We need the upright plate that carries both hip-roll drives at the back of a 65 kg humanoid's pelvis. Datum: the waist axis at hip-roll height, x forward, y left, z up.

- Deck: rear face at x −46, z 34 to 48, with M5 threads at y ±16 and ±50, z 41.
- Drives: axes at y ±78, z 0. Each hangs behind on six 10 mm spacers with M5 screws, on an 82 mm circle, the first 30° from the y axis. A turning 62 mm flange sits within the plate's depth.
- Side rails: they bear on planes y ±120, with M4 screws at x −52, z ±10.
- Two 4 mm cables pass underneath near y ±12, z −16.

Each drive reacts 157 N m at peak. Indoor use, 100 a year.

The drives' torque goes into the plate through six screws each: 157 / (6 × 0.041) = 640 N a screw. That suits a flat plate, milled from 7075-T6 and anodised.

It is 12 mm thick, from x −58 to −46, which centres the M4 rail threads in its edge. Each drive gets a 68 mm bore, 3 mm clear of the turning flange all round. A 48 mm outer radius leaves about 4 mm of metal on both sides of the 5.5 mm screw holes. The ends are cut flat at y ±120 for the rails. The M4 holes there run through into the bores, with about 9.5 mm of wall to thread.

A straight top edge at z 48 backs the deck. Below, a 34 mm radius arches up to z −6 and lets the cables pass. A tapered window in the middle saves mass and leaves an 18 mm strip above for the deck screws and 10 mm below.

The part in CadQuery (millimetres):

```python
"""Pelvis rear plate."""

import math
import cadquery as cq

BOTH = (1, -1)
FAR = 500
CLEAR = {2: 2.4, 2.5: 2.9, 3: 3.4, 4: 4.5, 5: 5.5, 6: 6.6}
MOUNT = (82, 6, 5)
HIP_Y = 78
DECK_X = 46
DECK_LOW = 34
DECK_TOP = 48
PELVIS_T = 12
RAIL_Y = 120
RAIL_SCREWS = [(-(DECK_X + PELVIS_T / 2), up * 10) for up in BOTH]
DECK_SCREWS = [(y, (DECK_LOW + DECK_TOP) / 2) for y in (-50, -16, 16, 50)]


def polar(r, degrees):
    return r * math.cos(math.radians(degrees)), r * math.sin(math.radians(degrees))


def bolt_circle(pattern):
    """The places of (pitch circle, count, thread); the first lies half a step off the axis."""
    return [polar(pattern[0] / 2, (180 + 360 * k) / pattern[1]) for k in range(pattern[1])]


back = -DECK_X - PELVIS_T

# The lower edge runs tangent from the hip rounds into a hollow in the middle
hollow_z, hollow_r = -40, 34
lean = math.degrees(
    math.atan2(-hollow_z, HIP_Y)
    + math.acos((DECK_TOP + hollow_r) / math.hypot(HIP_Y, hollow_z))
)
u, v = polar(DECK_TOP, lean)
hip_u, hip_v = HIP_Y - u, -v
u, v = polar(hollow_r, lean)
hollow_u, hollow_v = u, hollow_z + v

plate = (
    cq.Workplane("YZ", origin=(back, 0, 0))
    .moveTo(HIP_Y, DECK_TOP)
    .lineTo(-HIP_Y, DECK_TOP)
    .threePointArc((-HIP_Y - DECK_TOP, 0), (-hip_u, hip_v))
    .lineTo(-hollow_u, hollow_v)
    .threePointArc((0, hollow_z + hollow_r), (hollow_u, hollow_v))
    .lineTo(hip_u, hip_v)
    .threePointArc((HIP_Y + DECK_TOP, 0), (HIP_Y, DECK_TOP))
    .close()
    .extrude(PELVIS_T)
)

window = (
    cq.Workplane("YZ", origin=(back, 0, 0))
    .polyline([(34, 30), (20, 4), (-20, 4), (-34, 30)])
    .close()
    .extrude(PELVIS_T)
    .edges("|X")
    .fillet(5)
)
plate = plate.cut(window)

mount_screws = [(side * HIP_Y + y, z) for side in BOTH for y, z in bolt_circle(MOUNT)]
plate = (
    plate.pushPoints([(side * HIP_Y, 0) for side in BOTH])
    .circle(68 / 2)
    .cutBlind(PELVIS_T)
    .pushPoints(mount_screws + DECK_SCREWS)
    .circle(CLEAR[5] / 2)
    .cutBlind(PELVIS_T)
)

plate = plate.intersect(cq.Workplane("XY").box(FAR, 2 * RAIL_Y, FAR))

for side in BOTH:
    plate = plate.cut(
        cq.Workplane("XZ", origin=(0, side * RAIL_Y, 0))
        .pushPoints(RAIL_SCREWS)
        .circle(4 / 2)
        .extrude(side * 14)
    )

result = plate
```
